This shaft brings a robot arm's elbow drive from a plug-in motor unit to a bevel pinion inside a closed column. Distances are from the point where the gear axes meet.

1. Pinion: bore Ø40 from 70.5 to 89 mm, with a keyway 3 wide and 1.4 deep. On the side nearer the axes' meeting point it has an open cup, Ø47. It must come off by hand.
2. Bearing: 20 x 47 x 20.6, inner ring from 128 to 148.6 mm.
3. Coupling sleeve: bore Ø14 from 148.6 mm outward, keyways 5 wide and 2.3 deep. The motor unit's shaft enters it as far as 165 mm.
4. Keep beyond 60 mm from the meeting point.
5. Peak torque 8.1 N m; tooth force 180 N, 45 mm from the meeting point.
6. The shaft goes in with its pinion fitted. Bearing and sleeve can be reached only from outside, where no press fits.
7. Ten a year.

The shaft is stepped and round, so it is turned from 304 bar, and its journals are ground. It is solid, since nothing passes through it.

The pinion slips onto a Ø39.97 seat with a 3 x 14 key. A nut on an M38 x 1 thread, hidden in the cup, clamps it against a Ø42 collar at 89 mm. Behind that the body drops to Ø26, which leaves a shoulder for the bearing at 128 mm.

No press reaches the far end, so it has an M5 thread 11.5 mm deep: a screw draws the shaft into its bearing, and then the sleeve onto the Ø14 end. That end stops at 163 mm, 2 mm short of the motor unit's shaft.

At the bearing's edge the tooth force bends the Ø20 journal with 180 × 83 mm = 15 N m, or 19 MPa. The Ø14 end, counted as Ø11 under its keyseat and less its M5 hole, sees 32 MPa in torsion. Both keyseats lie on one side, so they are milled in one set-up.

The model, in FreeCAD:

```python
"""Input shaft A3."""

import math
import FreeCAD as App
import Part
from FreeCAD import Vector

PRESS = 0.04
PRESS_STRAIN = 0.0015
JOURNAL_FIT = 0.01
SLIP = 0.03  # a keyed gear on its journal
LEAD = 0.5
PITCH = {5: 0.8}
# key: its length; nut: its thickness; hub: from the apex to the bearing
LEVELS = {
    3: dict(journal=40, key=14, nut=5, hub=82, width=7),
    4: dict(journal=30, key=8, nut=5, hub=58, width=7),
    6: dict(journal=12, key=8, nut=None, hub=26, width=6),
}
HUB_WALL = 3
SHAFT_STEP = 1
THREAD_RELIEF = (2, 0.7)
SHIM = 0.5
# DIN 6885 A: width, length, sunk in the shaft
GEAR_KEY, PLUG_KEY = (3, LEVELS[3]["key"], 1.8), (5, 12, 3)
INPUT_BEARING = (20, 47, 20.6)
INPUT_BEARING_AT = 128
INPUT_DRAW = 5
INPUT_BODY = 26
INPUT_END = 163
PLUG_SHAFT = 14


def broken(corners):
    """An outline whose corners (a, b, size) are chamfered by that size."""
    points = []
    for before, corner, after in zip([corners[-1], *corners], corners, [*corners[1:], corners[0]]):
        if len(corner) == 2:
            points.append(corner)
            continue
        for other in (before, after):
            share = corner[2] / math.dist(corner[:2], other[:2])
            points.append(tuple(c + (o - c) * share for c, o in zip(corner[:2], other)))
    return points


def revolved(corners):
    """The solid of a half section (radius, z), round the Z axis."""
    points = [Vector(r, 0, z) for r, z in broken(corners)]
    face = Part.Face(Part.makePolygon([*points, points[0]]))
    return face.revolve(Vector(0, 0, 0), Vector(0, 0, 1), 360)


def tapped(z, d, engaged):
    """A blind tapped hole, down the Z axis from a face at that height."""
    depth = math.ceil(2 * (engaged + 1.6 * PITCH[d])) / 2
    r, deep = d / 2, z - depth
    core, bottom = r - PITCH[d] / 2, deep - 2.5 * PITCH[d]
    return revolved([(0, z), (r, z), (r, deep), (core, deep), (core, bottom), (0, bottom - core * math.tan(math.radians(20)))])


def hub_press(d):
    return max(PRESS / 2, min(PRESS, PRESS_STRAIN * d))


def journal_size(d):
    """Within k5, and half as tight on the smallest bearing."""
    return d + (JOURNAL_FIT if d > LEVELS[6]["journal"] else JOURNAL_FIT / 2)


def tail_end(axis):
    return LEVELS[axis]["hub"] + LEVELS[axis]["width"]


def bearing_stop(axis):
    """Where a bearing's outer ring is backed, through its shim; A6's shim lies on the gear's side."""
    return tail_end(axis) + (SHIM if axis < 6 else 0)


def cup_floor(axis):
    return bearing_stop(axis + 1) + LEVELS[axis]["nut"]


def nut_thread(axis):
    return LEVELS[axis]["journal"] - 2 * SHAFT_STEP


def shaft_start(axis):
    return bearing_stop(axis + 1) + LEAD


def nut_end(axis, shoulder):
    """A shaft from its end to that shoulder: the ring nut's thread, and the gear's journal."""
    wide, deep = THREAD_RELIEF
    start, floor, thread = shaft_start(axis), cup_floor(axis), nut_thread(axis) / 2
    step, journal = floor + wide, (LEVELS[axis]["journal"] - SLIP) / 2
    return [
        (0, start),
        (thread, start, deep),
        (thread, floor),
        (thread - deep, floor),
        (thread - deep, step),
        (journal, step, 0.3),
        (journal, shoulder),
        (LEVELS[axis]["journal"] / 2 + SHAFT_STEP, shoulder),
    ]


def keyseat(key, journal, z):
    """A keyseat on the shaft's +X side."""
    width, length, sunk = key
    x, r = journal / 2 - sunk, width / 2
    low, high = z - length / 2 + r, z + length / 2 - r
    a, b = Vector(x, -r, low), Vector(x, -r, high)
    c, d = Vector(x, r, high), Vector(x, r, low)
    slot = Part.Wire([
        Part.LineSegment(a, b).toShape(),
        Part.Arc(b, Vector(x, 0, high + r), c).toShape(),
        Part.LineSegment(c, d).toShape(),
        Part.Arc(d, Vector(x, 0, low - r), a).toShape(),
    ])
    return Part.Face(slot).extrude(Vector(width, 0, 0))


def input_shaft(axis):
    """Its pinion is fitted on the bench. A screw in its outer end draws it into the bearing, and the sleeve onto it."""
    (bore, _, wide), body = INPUT_BEARING, INPUT_BODY / 2
    step, plug = INPUT_BEARING_AT + wide - LEAD, (PLUG_SHAFT + hub_press(PLUG_SHAFT)) / 2
    journal, collar = LEVELS[axis]["journal"], LEVELS[axis]["journal"] / 2 + SHAFT_STEP
    end = [
        (body, INPUT_BEARING_AT),
        (journal_size(bore) / 2, INPUT_BEARING_AT),
        (journal_size(bore) / 2, step, LEAD),
        (plug, step),
        (plug, INPUT_END, LEAD),
        (0, INPUT_END),
    ]
    shoulder = tail_end(axis)
    neck = shoulder + HUB_WALL
    shaft = revolved([*nut_end(axis, shoulder), (collar, neck), (body, neck), *end])

    draw = tapped(INPUT_END, INPUT_DRAW, 2 * INPUT_DRAW)
    gear_seat = keyseat(GEAR_KEY, journal, (cup_floor(axis) + THREAD_RELIEF[0] + shoulder) / 2)
    seat = keyseat(PLUG_KEY, PLUG_SHAFT, (step + INPUT_END) / 2)
    return shaft.cut(draw).cut(gear_seat).cut(seat).removeSplitter()


result = input_shaft(3)
Part.show(result)
```
